- Holds a small lever switch beside a printer's bed, where a screw on the print head presses it from above to find the bed's height.
- Datum: a rod's axis at the top of the base plate; Y outward, Z up.
- Rod: 8 mm, upright, already in place.
- Fixing point: an M4 thread at Y −12, reached through the 9 mm plate.
- Switch: 6.4 mm thick, on the plane X −6. Holes at Y −20.25 and −29.75, Z 21; the case spans Y −15 to −47 and Z 15 to 28, lever up.
- A heated bed may lie under the inner end: from Y −30 inward, top at Z 12.8, up to 110 °C.
- The press is light, a newton or so, but the height must repeat.
- Three in each printer, 150 a year.

One screw can fix the height but not the direction, so the holder borrows the rod. A fork 8.4 mm wide, open outward, straddles it and stops the part from turning about its M4 screw. It can be pushed on or taken off with the rod in place.

The body is 12 mm wide and 28 mm high. Inward of Y −26 its underside steps up to Z 14, which leaves 1.2 mm over the bed. The long M4 screw runs down through the full height. The switch's screws cut their own thread in 1.7 mm pilots, 8 mm deep.

It is filament-printed in PETG on its top face. The arm then lies flat on the printer's bed with its layers along its length, and the foot rises from it without support.

PETG softens near 80 °C. Where the arm really stands over a bed at 110 °C, its creep must be tested.

CAD program (build123d, mm):

```python
"""Switch holder. It forks round a smooth rod at X = 0, and reaches in over the bed."""

from build123d import *

ROD_D = 8
M4_CLEAR = 4.5
SWITCH_PILOT = 1.7
SWITCH_PILOT_L = 8
CLAMP_W = 12
BOSS_Y = -12
JOINT_PLAY = 0.2  # between the fork and the rod, on each side
SWITCH_HOLES = 9.5
HOLDER_H, HOLDER_YS, HOLDER_STEP_Y, HOLDER_STEP_H, HOLDER_CHAMFER = 28, (-49, 3), -26, 14, 3
LOWER_SWITCH_Y = -25
LOWER_SWITCH_Z = 21
PIN_PITCH = 2.54
UP = (Align.CENTER, Align.CENTER, Align.MIN)
X = Vector(1, 0, 0)
Y = Vector(0, 1, 0)


def facing(point, axis, x_dir=None):
    """The place at point whose Z lies along axis."""
    return Location(Plane(point, x_dir=x_dir or (Y if abs(Vector(axis).X) > 0.9 else X), z_dir=axis))


def peg(point, axis, d, length, mode=Mode.ADD):
    """A cylinder from point along axis."""
    with Locations(facing(point, axis)):
        Cylinder(d / 2, length, align=UP, mode=mode)


def hole(point, axis, d, depth, lead_in=0):
    """A flat-bottomed hole from point along axis, its mouth chamfered by lead_in."""
    peg(point, axis, d, depth, Mode.SUBTRACT)
    if lead_in:
        with Locations(facing(point, axis)):
            Cone(d / 2 + lead_in, d / 2, lead_in, align=UP, mode=Mode.SUBTRACT)


def row(count, pitch=PIN_PITCH):
    """Even places about 0."""
    return [(k - (count - 1) / 2) * pitch for k in range(count)]


with BuildPart() as holder:
    with BuildSketch(Plane.YZ):
        inner, outer = HOLDER_YS
        Polygon((outer, 0), (outer, HOLDER_H), (inner + HOLDER_CHAMFER, HOLDER_H), (inner, HOLDER_H - HOLDER_CHAMFER), (inner, HOLDER_STEP_H), (HOLDER_STEP_Y, HOLDER_STEP_H), (HOLDER_STEP_Y, 0), align=None)
    extrude(amount=CLAMP_W / 2, both=True)
    with BuildSketch():
        with Locations((0, ROD_D / 2)):
            SlotCenterToCenter(ROD_D, ROD_D + 2 * JOINT_PLAY, rotation=90)
        with Locations((0, BOSS_Y)):
            Circle(M4_CLEAR / 2)
    extrude(amount=HOLDER_H, mode=Mode.SUBTRACT)
    for y in row(2, SWITCH_HOLES):
        hole((-CLAMP_W / 2, LOWER_SWITCH_Y + y, LOWER_SWITCH_Z), X, SWITCH_PILOT, SWITCH_PILOT_L)

result = holder.part
```
